A rover's cross beams slide onto two aluminium rails, 30 mm across with 2 mm walls, and must then neither slip nor rack, yet come off again for repair. Design the piece that locks a beam to a rail; it sits on the beam's flat aluminium face, round a 30.2 mm hole, and stays on the beam for good. When a wheel hits a rock with 1.4 kN, each piece has to hold 1.6 kN along the rail. The beam's top edge is 25 mm from the rail's axis, and 36 mm of rail is free on the beam's inner side, and 26 on its outer side, where the rail ends. Eight are needed a year. The site is dry and sandy.

Holding a thin tube without denting it calls for a clamp that grips all round. The collar is turned from 6061 bar, 44 mm across and 26 long, with a 30.2 mm bore, and one end is welded to the beam.

A welded ring can't close, so a 1.5 mm cross slit frees the outer 12.5 mm from the welded half, except for a bridge on one side. A lengthwise slit opposite the bridge makes two jaws. An M4 screw, 18.3 mm from the axis, draws them together. Its head sits in a counterbore in one jaw, and its thread is in the other.

At about 3.5 kN of screw force, the jaws' leverage roughly doubles the grip: 3.5 x 2 x 2 jaws x 0.15 friction = 2.1 kN, against the 1.6 asked. The radius of 22 stays within the beam's face. The slits and the screw's hole are cut on the mill after turning.

The model, in CadQuery:

```python
"""Collar. Welded to a beam at z = 0; a cross slit frees the jaws at its other end, which a screw draws round the rail."""

import cadquery as cq

CLEAR = {3: 3.4, 4: 4.5, 5: 5.5, 6: 6.6, 8: 9}
RAIL_HOLE = 30.2
COLLAR_D, COLLAR_LONG = 44, 26
SLIT, CLAMP_WIDE, CROSS_SLIT_END = 1.5, 12.5, -8
CLAMP_SCREW_X, CLAMP_SEAT = 18.3, 7

CLAMP_Z, CLAMP_REACH = COLLAR_LONG - CLAMP_WIDE / 2, 17
COLLAR_SEAT = (
    cq.Workplane("XZ", origin=(CLAMP_SCREW_X, CLAMP_REACH, CLAMP_Z))
    .circle(7.5 / 2)
    .extrude(CLAMP_REACH - CLAMP_SEAT)
)
COLLAR_CLEARANCE = (
    cq.Workplane("XZ", origin=(CLAMP_SCREW_X, CLAMP_REACH, CLAMP_Z))
    .circle(CLEAR[4] / 2)
    .extrude(CLAMP_REACH)
)
COLLAR_THREAD = cq.Workplane("XZ", origin=(CLAMP_SCREW_X, 0, CLAMP_Z)).circle(4 / 2).extrude(CLAMP_REACH)

collar = (
    cq.Workplane("XY")
    .circle(COLLAR_D / 2)
    .circle(RAIL_HOLE / 2)
    .extrude(COLLAR_LONG)
    .edges("%CIRCLE")
    .edges(cq.selectors.RadiusNthSelector(0))
    .chamfer(0.5)
    .edges("%CIRCLE")
    .edges(cq.selectors.RadiusNthSelector(-1))
    .chamfer(1)
)
cross_slit = cq.Workplane("XY", origin=(CROSS_SLIT_END, 0, COLLAR_LONG - CLAMP_WIDE - SLIT)).box(
    COLLAR_D, COLLAR_D + 2, SLIT, centered=(False, True, False)
)
slit = cq.Workplane("XY", origin=(0, 0, COLLAR_LONG - CLAMP_WIDE)).box(
    COLLAR_D, SLIT, CLAMP_WIDE, centered=(False, True, False)
)

result = collar.cut(cross_slit).cut(slit).cut(COLLAR_SEAT).cut(COLLAR_CLEARANCE).cut(COLLAR_THREAD)
```
